A cable gland needs a seal that closes on the cable when a nut squeezes it endwise. It works in two ways: directly on cable of 12.5 to 13.9 mm, or round a rubber sleeve 14 mm outside and 10 mm long that adapts it to thinner cable.

Take the inner end of the seal as zero. It sits in a 16.6 mm bore, smooth for the first 7 mm, and enters through a thread of the same core size. At zero it meets a flat face, and at 10 mm a flat pusher that can advance 6 mm. On bare cable the openings in those faces are about 14 mm.

Thrust is 1,200 N on the cable directly and 1,800 N with the sleeve. The cable must resist a pull of 280 N. Expect outdoor use from -40 to +70 °C, and a need of 20,000 a year.

EPDM of 60 Shore A stays elastic at -40 °C and stands weather. The ring is compression moulded, with the flash kept off its sealing faces.

It is 16.5 mm outside, so it slides into the 16.6 mm bore, and 14 mm inside, to take the sleeve or the thickest cable. At 10 mm long it ends level with the sleeve and both share the thrust.

Rubber keeps its volume. The ring's 586 mm³ fills the 94 mm² round a 12.5 mm cable when it is 6.3 mm long, which takes 3.7 mm of the 6 mm stroke. The rest builds pressure. Grip is to be tested.

A rounded groove 0.25 mm deep runs round the outside at mid-length. It makes the wall give inward there first, and it is shallow enough to strip from the mould.

CAD program (CadQuery, mm):

```python
"""Sealing ring."""

import cadquery as cq

CABLE_BORE = 14
SEAL_D, SEAL_L = 16.5, 10
WAIST_R, WAIST_DEPTH = 1.2, 0.25

bore = CABLE_BORE

ring = cq.Workplane("XY").circle(SEAL_D / 2).circle(bore / 2).extrude(SEAL_L)

waist = (
    cq.Workplane("XZ")
    .center(SEAL_D / 2 - WAIST_DEPTH + WAIST_R, SEAL_L / 2)
    .circle(WAIST_R)
    .revolve(
        360,
        (-(SEAL_D / 2 - WAIST_DEPTH + WAIST_R), 0),
        (-(SEAL_D / 2 - WAIST_DEPTH + WAIST_R), 1),
    )
)

result = ring.cut(waist)
```
